- Holds a short flat bar across the back of a suction pad on a glass lifter. The bar carries no load.
- It slips over the end of a frame arm: 50.8 mm square tube with 6 mm corner radii.
- Distances along the arm from the hub: the part is centred at 447 mm. Pins with 18 mm heads stand in the arm at 405 and 509 mm.
- On the glass side it carries the bar, 25.4 mm wide and 12.7 mm thick. The pad's back lies 24 mm from the arm's face and can come 5 mm nearer; the bar must stay clear of it.
- On the opposite side an M12 screw, in a 19 mm nut, presses on the arm. The nut is a DIN 929 weld nut, with a 14.8 mm pilot that sits in the part's hole.
- Taken off by hand when the arm is rearranged. Rain and dust. 400 a year.

This is a ring that slides over a square tube, and the next suitable box tube already has that shape. A slice of 60.3 mm S355 tube with a 4.4 mm wall has 51.5 mm inside. That leaves 0.7 mm of play on the arm: enough to slip on by hand, and little for the screw to take up. Bending or milling a ring would cost more for nothing.

The slice is 22 mm long. It has room for the whole 19 mm nut and stays well clear of the pin heads on both sides.

One wall gets a 15 mm hole, which seats the nut's 14.8 mm pilot and lets the M12 screw through to the arm. A 13 mm hole would pass the screw, but the pilot is 1.8 mm too wide for it, and the nut would stand off the wall. The opposite wall stays whole and carries the bar. Drawn up against the arm, that wall and the bar take 17.1 mm of the 24 mm behind the pad, so 6.9 mm remain free, and 1.9 mm with the pad pushed in.

The inner corners are tighter than the arm's, so the flats bear and the corners don't bind.

The model, in CadQuery:

```python
"""Crosspiece collar. The origin is its middle, 447 mm from the hub; x runs along the arm, and z points away from the glass."""

import cadquery as cq

ARM_CORNER = 6
COLLAR = 60.325
COLLAR_WALL = 4.4
COLLAR_L = 22

COLLAR_HOLE = 15  # for the weld nut's 14.8 mm pilot

result = (
    cq.Workplane("XY")
    .box(COLLAR_L, COLLAR, COLLAR)
    .edges("|X")
    .fillet(ARM_CORNER + 1)
    .faces("|X")
    .shell(-COLLAR_WALL)
    .cut(cq.Workplane("XY").circle(COLLAR_HOLE / 2).extrude(COLLAR))
)
```
